The long outer side of each rising head section of a bed is padded, so that the upholstered edge looks full and doesn't bruise shins. The padding is glued to a flat upright face 94 mm high, made up of foam, plywood and a pine batten, and a 1 mm cloth cover is pulled over it, with its outside 19 mm from that face and its long edges rounded to 15 mm. Measured from the section's hinge, the cover hangs loose up to 115 mm and must have nothing behind it there, while the batten begins at 130 mm and the padding across the head end at 686 mm; two a bed means 40,000 a year.

I cut this from foam as a straight strip of one section, because a strip only needs a saw or a hot wire and no mould. It is 94 mm high, to cover the whole glued face, and 18 mm thick, to reach the cover's inside, which is 18 mm from the face. A 16 mm strip would be 2 mm too thin: the cloth would have a hollow behind it and would lie slack or sink in instead of looking full.

Both outer long edges are bevelled by 12 mm. A square corner would poke into the cover's 15 mm rounding and show as a ridge; the bevel stays inside it, and its blunt corners just touch the cloth and hold it out close to the curve. At the top and bottom, 6 mm of flat remains beside the glued face.

The strip is 571 mm long, from 115 to 686 mm. Its first 15 mm has no batten behind it and is glued only to the foam and plywood. It stops where the cover needs to fold freely at the hinge, and meets the end padding at the other end. Both ends are square cuts, and as the section is symmetrical the same strip fits either side of the bed.

The part in OpenSCAD (millimetres):

```openscad
// Head bolster. x = 0 is the strip's middle, 400.5 from the hinge; y = 0 is the glued face and z = 0 the top.

$fn = 96;

HEAD_L = 705;
SKIRT = 96;
CLOTH_T = 1;
BOLSTER_T = 18;
HEAD_SLACK = 115;  // the cover hangs loose this far from the hinge
EDGE = BOLSTER_T + CLOTH_T;
// fills the cover out to its inside
STRIP_H = SKIRT - 2 * CLOTH_T;
STRIP_T = BOLSTER_T;
BEVEL = 12;
BOLSTER = [
    [0, 0],
    [0, -STRIP_H],
    [STRIP_T - BEVEL, -STRIP_H],
    [STRIP_T, BEVEL - STRIP_H],
    [STRIP_T, -BEVEL],
    [STRIP_T - BEVEL, 0]
];

start = HEAD_SLACK;
end = HEAD_L - EDGE;

rotate([90, 0, 90])
    linear_extrude(height = end - start, center = true)
        polygon(BOLSTER);
```
